- Where a drone arm's cables and spray hose leave the electronics bay, this part grips the bundle and keeps splashes out.
- Bundle: two power leads, a data cable, an antenna lead and a 6 mm hose; 11.5 mm across together.
- Datum: outer face of the bay wall. Inward of it runs a 20 mm hole, through aluminium that is 7.3 mm thick there at the front arms and 8.3 mm at the rear ones.
- Outward lies a 5 mm thick hinge flange, with an opening of 25 mm that widens outward.
- Just beyond the flange the bundle bends sideways each time the arm folds, by 113°.
- It is threaded on the bundle before the plugs go on, and pushed in by hand from outside.
- Outdoors, 0 to 45 °C, rinsed daily. 16,000 a year.

The bundle must be held tight at the wall yet bend freely just outside it. A moulded EPDM plug does both and seals against the wall.

A round bore alone does not seal between the leads and the hose: they are round, and about a third of the bundle's section is gaps, through which rinse water would creep into the bay. I therefore have these gaps filled with neutral-cure silicone sealant along the grip. The plug is slid back, the leads are spread and the sealant is worked in between them; then the plug is pushed home over it. Any sealant in the bell is wiped off, so that the bundle still bends freely there. The arm is neither folded nor rinsed for a day, while the sealant cures.

The plug is 20.5 mm across in the 20 mm hole, so it stays in by its own squeeze. It reaches 8 mm inward, with a tapered nose to start it. At the front arms about 0.7 mm of the nose stands out into the bay, which does no harm. Inside, it is hollowed to a skirt behind the grip, which lets it fold inward as it is pushed home.

The grip is a short 11.5 mm bore. Outward from it the bore opens like a bell, to 20.5 mm over 5 mm, with a rounded start. The folding bundle therefore leans on soft rubber and not on a metal edge.

The 24 mm collar stops the plug at the wall. It is 5.5 mm high, fits inside the flange's 25 mm opening and stands 0.5 mm proud of it.

CAD program (build123d, mm):

```python
"""Frame bush."""

from build123d import *

LOOM_HOLE, LOOM_D = 20, 11.5  # silicone sealant fills the gaps between the leads at the grip
ROOT_FLANGE = 5


def outline(corners, plane=Plane.XY):
    """A polygon on a plane; a third number rounds that corner."""
    with BuildSketch() as flat:
        turn = sum(a[0] * b[1] - b[0] * a[1] for a, b in zip(corners, [*corners[1:], corners[0]]))
        Polygon(*[c[:2] for c in (corners if turn > 0 else corners[::-1])], align=None)
        for x, y, radius in (c for c in corners if len(c) == 3):
            fillet(flat.vertices().sort_by_distance((x, y, 0))[0], radius)
    return plane * flat.sketch


def half_section(*corners):
    """Radius and height of a round piece, to revolve about z."""
    return outline(corners, Plane.XZ)


seat = LOOM_HOLE
long = 8
collar = ROOT_FLANGE + 0.5

with BuildPart() as part:
    revolve(half_section((LOOM_D / 2, 0.5, 1), (LOOM_D / 2 + collar - 1, collar, 0.8), (seat / 2 + 1.9, collar, 0.5), (seat / 2 + 2, 0), (seat / 2 + 0.25, 0), (seat / 2 + 0.25, 1 - long),
                         (seat / 2 - 0.6, -long), (seat / 2 - 2.6, -long), (seat / 2 - 3, -3, 0.5), (LOOM_D / 2, -3, 0.5)), Axis.Z)

result = part.part
```
